A robot's turret must turn just over 180° each way, so its end stop has to swing aside. Design the swinging piece.

Datum: the pivot, a fixed 25 mm pin with a collar, 345 mm from the turret's axis. A 40 mm round dog under the turret circles that axis at 205 mm radius; its lower end is 2 mm above the collar. A fixed ring round the axis begins 171 mm from the pivot. The turret clears the collar by 37 mm.

At 18° to either side waits a 28 mm steel cup, centred 112 mm out and 12.5 mm above the collar. Its face stands 20 mm off the 18° line through the pivot. The dog then presses 134 mm out, with 20 kN from the drive, or 100 kN in a crash that crushes the cup. 500 a year, indoors.

The dog has to push a flat flank, and the piece must not touch the ring. A straight bar with round ends does both: 40 mm wide, 148 mm between end centres. Its flank stays straight 14 mm beyond the dog's contact, and its tip at 168 mm clears the ring by 3 mm.

The cup supports it at 112 mm and the dog presses at 134, so the bending arm is only 22 mm. With a section of 25 x 40 mm that gives about 66 MPa at the drive's peak and about 330 MPa as a crash begins. While the cup folds, the dog slides some 10 mm further out and the stress passes 400 MPa. That is beyond yield for C45, so the lever should be checked whenever a cup is renewed, and replaced if it has bent. Laser cutting from 25 mm plate gives the outline. The 25 mm bore is drilled and reamed, with a slight countersink for the pin, and the lever is zinc-plated.

CAD program (CadQuery, mm):

```python
"""Stop lever. The turret's dog swings it against one of two buffers, just past 180 degrees either way."""

import cadquery as cq

LEVER_L = 148
LEVER_W = 40
LEVER_T = 25
LEVER_PIN_D = 25

lever = (
    cq.Workplane("XY")
    .center(LEVER_L / 2, 0)
    .slot2D(LEVER_L + LEVER_W, LEVER_W)
    .extrude(LEVER_T)
    .faces(">Z")
    .workplane(origin=(0, 0, 0))
    .cskHole(LEVER_PIN_D, LEVER_PIN_D + 1, 90)
)

result = lever
```
